A screw feeder of about 3 kg stands on a tray in the middle of a desktop robot, and this part holds the tray 20 mm above the sheet-metal deck. Under the deck two pillars have M5 threads on the centreline, 66 mm in front of the feeder's middle and 74 mm behind it. Screws from the tray run down into them and clamp everything together. The feeder is 200 mm long. Tables pass 77 mm to each side of the centreline. Two hundred robots are built a year.

Slot profile of 20 x 80 mm already has the height that the tray needs, so the stand is a sawn length with two drilled holes and no milling. At 80 mm wide it supports the tray well to both sides and stays 37 mm clear of the tables. Its 200 mm match the feeder.

The two 5.3 mm holes go through the middle chamber. Near the top and bottom skins this chamber is only 5.4 mm wide, so the screws' pull passes straight into the walls beside it and doesn't dish the skin. The pillars take the load from there, and the thin deck is only clamped between.

The profile is 6063, anodised after drilling.

The part in FreeCAD (millimetres):

```python
"""Feeder stand."""

import FreeCAD as App
import Part
from FreeCAD import Vector

FEEDER_Y = 306
FEEDER_L = 200
STAND_W = 80
STAND_H = 20
PILLAR_YS = (340, 480)
UP = Vector(0, 0, 1)


def polygon(points):
    """A face in the XZ plane through the given (x, z) points."""
    corners = [Vector(x, 0, z) for x, z in points]
    return Part.Face(Part.makePolygon(corners + corners[:1]))


def bore(shape, points, way, d, depth):
    """Flat-bottomed holes into a face that looks along way."""
    return shape.cut([Part.makeCylinder(d / 2, depth, p, way * -1) for p in points])


def stand_section():
    """20 x 80 slot profile."""
    slot = polygon([(-3, 10.1), (-3, 8.2), (-5.5, 8.2), (-5.5, 7.3), (-2.1, 3.9), (2.1, 3.9), (5.5, 7.3), (5.5, 8.2), (3, 8.2), (3, 10.1)])
    cavity = polygon([(6.1, -2.1), (6.1, 2.1), (2.7, 5.5), (2.7, 8.2), (-2.7, 8.2), (-2.7, 5.5), (-6.1, 2.1), (-6.1, -2.1), (-2.7, -5.5), (-2.7, -8.2), (2.7, -8.2), (2.7, -5.5)])
    w, h = STAND_W / 2, STAND_H / 2
    outline = polygon([(-w, -h), (w, -h), (w, h), (-w, h)])
    openings = []
    for x, turns in ((-30, (0, 90, 180)), (-10, (0, 180)), (10, (0, 180)), (30, (0, 180, 270))):
        circle = Part.makeCircle(2.1, Vector(x, 0, 0), Vector(0, -1, 0))
        openings.append(Part.Face(Part.Wire(circle)))
        for turn in turns:
            turned = slot.rotated(Vector(0, 0, 0), Vector(0, -1, 0), turn)
            openings.append(turned.translated(Vector(x, 0, 0)))
    for x in (-20, 0, 20):
        openings.append(cavity.translated(Vector(x, 0, 0)))
    return outline.cut(openings).Faces[0]


FEEDER_MID = FEEDER_Y + FEEDER_L / 2

section = stand_section().translated(Vector(0, -FEEDER_L / 2, 0))
stand = section.extrude(Vector(0, FEEDER_L, 0))

# The four long outer corners
corners = [
    e for e in stand.Edges
    if abs(abs(e.CenterOfMass.x) - STAND_W / 2) < 0.01
    and abs(abs(e.CenterOfMass.z) - STAND_H / 2) < 0.01
]
stand = stand.makeFillet(1.5, corners)

stand = bore(stand, [Vector(0, y - FEEDER_MID, STAND_H / 2) for y in PILLAR_YS], UP, 5.3, STAND_H)

result = stand
Part.show(result)
```
